- Joins the operator's handle and two control uprights to the stem that hangs from a gripper's beam.
- Datum: midway between the uprights, on this part's underside; x toward the operator, mm.
- Above: the stem, a square tube of 50 with a 3 wall, centred at x 80. It is closed at its upper end and gets painted, so it needs a vent.
- Below: two upright tubes of 25 at (0, ±190), 847 long. Against a sideways push they are tied together by a bar 314 down, which is stayed to the beam, and by a plate at their feet, which also holds the handle's ends.
- Also below: the handle's tube, held in two clamp blocks at (85, ±42), each 58 long in x and 28 wide. Each has two M6 screws from underneath, 42 apart in x.
- Load: 2 kg of tube and valves on each upright, and 150 N if someone leans on one.
- 40 a year.

Everything meets at one level, so a single flat plate can do it: a T with a crossbar for the uprights and a broad tongue for stem and clamps.

The crossbar is 34 wide, which leaves 4.5 round each 25 mm tube for its seam, and ends 18 beyond their centres. An upright hangs 132 outside the tongue's edge. With 170 N that is 22 N m, and 34 x 6 of S235 sees 110 MPa.

The tongue is 116 wide and runs to x 119, so it just covers both clamp blocks. Fillets of 20 lead from it into the crossbar.

The clamps' M6 screws go straight into tapped holes in the plate. 6 mm of thread is one diameter, enough for a handle, and no nuts have to be held beside the stem. A 10 mm hole under the stem vents it.

Laser-cut, tapped, then welded to stem and uprights. The threads are masked for painting.

CAD program (FreeCAD, mm):

```python
"""Handle yoke."""

import FreeCAD as App
import Part
from FreeCAD import Vector

CLAMP_X = 730
BOW_X = 735
BOW_CLAMP_Y = 42
BOW_CLAMP_SPAN = 42
YOKE_T = 6
UPRIGHT_X = 650
UPRIGHT_Y = 190
SIDES = (-1, 1)


def corners(w, h=None, x=0, y=0):
    return [(x + i * w / 2, y + j * (h or w) / 2) for i in SIDES for j in SIDES]


def prism(points, height):
    """An upright prism; a point's third number rounds that corner."""
    base = [Vector(x, y, 0) for x, y, r in points]
    solid = Part.Face(Part.makePolygon(base + base[:1])).extrude(Vector(0, 0, height))
    for x, y, r in points:
        middle = Vector(x, y, height / 2)
        upright = [e for e in solid.Edges if e.CenterOfMass.distanceToPoint(middle) < 0.001]
        solid = solid.makeFillet(r, upright)
    return solid


def drill(shape, d, places):
    """Holes right through the plate at each place."""
    return shape.cut([Part.makeCylinder(d / 2, YOKE_T + 2, Vector(x, y, -1)) for x, y in places])


reach = BOW_X - UPRIGHT_X
edge = [(-17, UPRIGHT_Y + 18, 15), (17, UPRIGHT_Y + 18, 15), (17, 58, 20), (reach + 34, 58, 8)]
plate = prism(edge + [(x, -y, r) for x, y, r in edge[::-1]], YOKE_T)
plate = drill(plate, 6, corners(BOW_CLAMP_SPAN, 2 * BOW_CLAMP_Y, x=reach))
plate = drill(plate, 10, [(CLAMP_X - UPRIGHT_X, 0)])  # vents the stem

result = plate
Part.show(result)
```
